In a three-cell battery tray, the minus contact of one cell has to be joined to the plus contact of the next, outside the end wall. Both contacts are held by semi-tubular rivets with 2 mm shanks, 11.8 mm apart. The rivets pass through this part and are rolled over on it to 3 mm across, standing 0.3 mm high.

The wall has a recess for it, 0.6 mm deep and 5.4 mm wide, with round ends about the rivet centres. Nothing may stand proud of the wall, where children's fingers go. It carries 0.5 A steadily and 1.9 A for moments. 120,000 are needed each year.

A flat strip does the whole job, so it is stamped from C260 brass and nickel-plated: holes first, then the blank.

The rolled rivet needs 0.3 mm of the 0.6 mm recess, which leaves 0.3 mm for the strip. Rivet and wall then end flush. The strip is 5 mm wide with round ends, 0.2 mm clear of the recess on every side, so it drops in either way round and can't turn while the rivets are set.

The 2.1 mm holes clear the shanks by 0.1 mm and leave 1.45 mm of metal on each side, so the rolled rim bears on solid brass all round.

Current doesn't decide the size. Over 11.8 mm, a section of 5 x 0.3 mm has about 0.5 milliohm and loses 1 mV at 1.9 A.

The part in build123d (millimetres):

```python
"""Cell link."""

from build123d import *

BAY_PITCH = 11.8
RIVET_HOLE = 2.1
STRIP_T = 0.3
STRIP_W = 5

with BuildPart() as link:
    with BuildSketch():
        SlotCenterToCenter(BAY_PITCH, STRIP_W)
        with GridLocations(BAY_PITCH, 0, 2, 1):
            Circle(RIVET_HOLE / 2, mode=Mode.SUBTRACT)
    extrude(amount=STRIP_T)

result = link.part
```
